Leaf fragments and grit scour the outlet wall of a leaf loader's fan housing, and this piece takes that wear, 500 a year plus spares. Seen along the crankshaft, the wall's inner face runs straight down, 317 mm to the left of the shaft's axis, from 297 mm above the axis to its level, then curves under at 297 mm radius; a second lining takes over 34.5 degrees round the curve, and the wall may be drilled anywhere. The side plates are 178 mm apart with weld beads in the corners, and with the impeller out the piece must come away by hand tools through a 466 mm round opening in one side plate.

The piece has to hug a wall that is part straight, part arc, and still leave through a 466 mm hole. I run it 285 mm up the straight and 34 degrees round the curve. End to end that is 454 mm, so it passes.

It is 3 mm S355, somewhat harder than mild steel, laser cut, rolled to the wall's radius and powder coated. The 162 mm width leaves 8 mm each side for the weld beads.

Four 9 mm holes take M8 round-head bolts with their nuts outside, where a spanner reaches and leaves don't. They are in pairs 126 mm apart, one pair 15 mm from the top edge and one about 21 mm from the lower end. Both ends are thus drawn down on the wall, and no loose lip faces the stream.

The model, in CadQuery:

```python
"""Outlet liner."""

import math
import cadquery as cq

SHELL_T = 3
M8_CLEAR = 9
FRONT = 320
SCROLL_R = 300
LINER_W = 162
OUTLET_LINER_ARC = 34
LINER_BOLT_PITCH, LINER_BOLT_H, LINER_BOLT_ANGLE = 126, 270, 30
LINER_H = 285
SCROLL_X = SCROLL_R - FRONT


def on_scroll(radius, angle):
    """A point about the scroll's centre, at an angle down from its front."""
    a = math.radians(angle)
    return (SCROLL_X - radius * math.cos(a), -radius * math.sin(a))


def liner_holes(origin, angle):
    """A row of liner bolt holes, cut inward from the scroll's outer face."""
    a = math.radians(angle)
    plane = cq.Plane(origin=(*origin, 0), xDir=(0, 0, 1), normal=(math.cos(a), math.sin(a), 0))
    return (
        cq.Workplane(plane)
        .pushPoints([(-LINER_BOLT_PITCH / 2, 0), (LINER_BOLT_PITCH / 2, 0)])
        .circle(M8_CLEAR / 2)
        .extrude(4 * SHELL_T)
    )


outer_r = SCROLL_R - SHELL_T
inner_r = outer_r - SHELL_T

result = (
    cq.Workplane("XY")
    .moveTo(SHELL_T - FRONT, LINER_H)
    .lineTo(SHELL_T - FRONT, 0)
    .threePointArc(on_scroll(outer_r, OUTLET_LINER_ARC / 2), on_scroll(outer_r, OUTLET_LINER_ARC))
    .lineTo(*on_scroll(inner_r, OUTLET_LINER_ARC))
    .threePointArc(on_scroll(inner_r, OUTLET_LINER_ARC / 2), on_scroll(inner_r, 0))
    .lineTo(2 * SHELL_T - FRONT, LINER_H)
    .close()
    .extrude(LINER_W / 2, both=True)
    .cut(liner_holes(on_scroll(SCROLL_R, LINER_BOLT_ANGLE), LINER_BOLT_ANGLE))
    .cut(liner_holes((-FRONT, LINER_BOLT_H), 0))
)
```
